We need two of these, one for each side of a robot's driven front wheel. Each holds a 6201 bearing (12 x 32 x 10 mm) on the outer face of a fork cheek.

The cheek is 3 mm steel with a 22 mm hole for the axle. Its lower end is rounded to a 34 mm radius about that hole. The bearing's inner ring is 18.4 mm across outside, and 17 mm spacers or an axle head press on it from the outer side. On one side a chain runs past, its nearest part 17.8 mm from the cheek's face.

At stall the chain pulls 420 N, 22.5 mm out from the cheek, which puts about 580 N on the nearer bearing with the wheel's share. The bearing must not creep out sideways. Expect floor dust but no water.

The steel cheek can serve as one wall of the housing. Its 22 mm hole is smaller than the 32 mm bearing, so a seat as deep as the bearing, 10 mm, is closed once the flange is bolted down. No retaining ring is needed.

At the outer end a 3 mm lip with a 21 mm bore holds the outer ring and clears the 17 mm spacer by 2 mm all round. The whole housing is 13 mm high, inside the 17.8 mm that the chain leaves.

I turn it from 6061-T6. The flange face and seat are cut in one set-up, so the bearing stands square to the cheek. The boss is 40 mm across, with 4 mm of wall. 580 N on a 32 x 10 mm seat is only 1.8 MPa.

The flange is 64 mm across and 4 mm thick. Its four 5.5 mm holes lie on a 52 mm circle, which leaves room for M5 cap heads beside the boss.

The part in FreeCAD (millimetres):

```python
"""Bearing housing. An H7 seat for a 6201 bearing, which is shut in when the flange is bolted down."""

import math
import FreeCAD as App
import Part
from FreeCAD import Vector

BEARING_D, BEARING_W = 32, 10  # 6201
FLANGE_D, FLANGE_T, BOSS_D, HOUSING_T, LIP_D, HOUSING_PCD = 64, 4, 40, 13, 21, 52
CLEAR = {2.2: 2.5, 2.5: 2.8, 2.9: 3.2, 3: 3.4, 3.5: 3.8, 4: 4.5, 4.2: 4.5, 5: 5.5, 6: 6.6}


def polar(r, angle, centre=(0, 0)):
    return centre[0] + r * math.cos(math.radians(angle)), centre[1] + r * math.sin(math.radians(angle))


HOUSING_HOLES = [polar(HOUSING_PCD / 2, 45 + 90 * k) for k in range(4)]


def turned(*profile):
    """Revolves (radius, z) points about z."""
    points = [Vector(r, 0, z) for r, z in profile]
    section = Part.Face(Part.makePolygon(points + points[:1]))
    return section.revolve(Vector(0, 0, 0), Vector(0, 0, 1), 360)


HOUSING_PROFILE = [(BEARING_D / 2 + 0.5, 0), (FLANGE_D / 2 - 0.5, 0), (FLANGE_D / 2, 0.5), (FLANGE_D / 2, FLANGE_T - 0.5), (FLANGE_D / 2 - 0.5, FLANGE_T), (BOSS_D / 2, FLANGE_T), (BOSS_D / 2, HOUSING_T - 1), (BOSS_D / 2 - 1, HOUSING_T), (LIP_D / 2, HOUSING_T), (LIP_D / 2, BEARING_W), (BEARING_D / 2, BEARING_W), (BEARING_D / 2, 0.5)]

housing = turned(*HOUSING_PROFILE)
holes = [Part.makeCylinder(CLEAR[5] / 2, FLANGE_T + 2, Vector(x, y, -1)) for x, y in HOUSING_HOLES]
housing = housing.cut(holes)

result = housing
Part.show(result)
```
